- Ten of these sit round a robot's undriven wheel and let it slide sideways while it also rolls forward.
- Datum: the pin's middle. The pin is steel, 2 mm thick, fixed, tangential to the wheel and 32.5 mm from the wheel's axis.
- Together they must run on a circle of 76 mm diameter.
- The window for each is 14 mm long along the pin. Its floor lies 6 mm from the pin's axis, towards the wheel's middle.
- One may carry 18 N alone. It turns freely and slowly, without oil.
- Smooth, dry floors that must not be marked or scratched.
- 100,000 a year.

The wheel should roll on a 76 mm circle, so the outline is an arc of that circle turned about the pin. This gives a barrel of 11 mm at its belly and 9.8 mm towards its ends, where it is rounded by 0.8 mm. A plain cylinder would make the wheel run on flats.

The barrel is 13.4 mm long and leaves 0.3 mm at each end of its window. Its belly clears the window's floor by 0.5 mm. The bore is 2.24 mm, loose enough to turn on the 2 mm pin. With 18 N the pressure there is 18 / (2 x 13.4) = 0.7 MPa, so no bush is needed.

I mould it in polyurethane, TPU. It grips the floor without scratching, wears slowly, and at 100,000 a year each shot can be quick. The mould parts round the belly, and both halves of the barrel draw away from there without undercuts.

The part in FreeCAD (millimetres):

```python
"""Roller. A barrel that follows the wheel's circle."""

import math
import FreeCAD as App
import Part
from FreeCAD import Vector

WHEEL_R = 38
ROLLER_R = 5.5
ROLLER_L = 13.4
ROLLER_ORBIT = WHEEL_R - ROLLER_R
ROLLER_PIN_D = 2

bore = ROLLER_PIN_D / 2 + 0.12
half = ROLLER_L / 2
fillet_r = 0.8

# Centre of the upper corner round, tangent to the end face and the wheel's circle
round_z = half - fillet_r
round_x = math.sqrt((WHEEL_R - fillet_r) ** 2 - round_z**2) - ROLLER_ORBIT
angle = math.asin(round_z / (WHEEL_R - fillet_r))
mid_angle = (angle + math.pi / 2) / 2

side_x = round_x + fillet_r * math.cos(angle)
side_z = round_z + fillet_r * math.sin(angle)
mid_x = round_x + fillet_r * math.cos(mid_angle)
mid_z = round_z + fillet_r * math.sin(mid_angle)

bore_side = Part.makePolygon([
    Vector(round_x, 0, -half),
    Vector(bore, 0, -half),
    Vector(bore, 0, half),
    Vector(round_x, 0, half),
])
top_round = Part.Arc(Vector(round_x, 0, half), Vector(mid_x, 0, mid_z), Vector(side_x, 0, side_z))
barrel = Part.Arc(Vector(side_x, 0, side_z), Vector(ROLLER_R, 0, 0), Vector(side_x, 0, -side_z))
bottom_round = Part.Arc(Vector(side_x, 0, -side_z), Vector(mid_x, 0, -mid_z), Vector(round_x, 0, -half))

section = Part.Face(Part.Wire(
    bore_side.Edges + [top_round.toShape(), barrel.toShape(), bottom_round.toShape()]
))

result = section.revolve(Vector(0, 0, 0), Vector(0, 0, 1), 360)
Part.show(result)
```
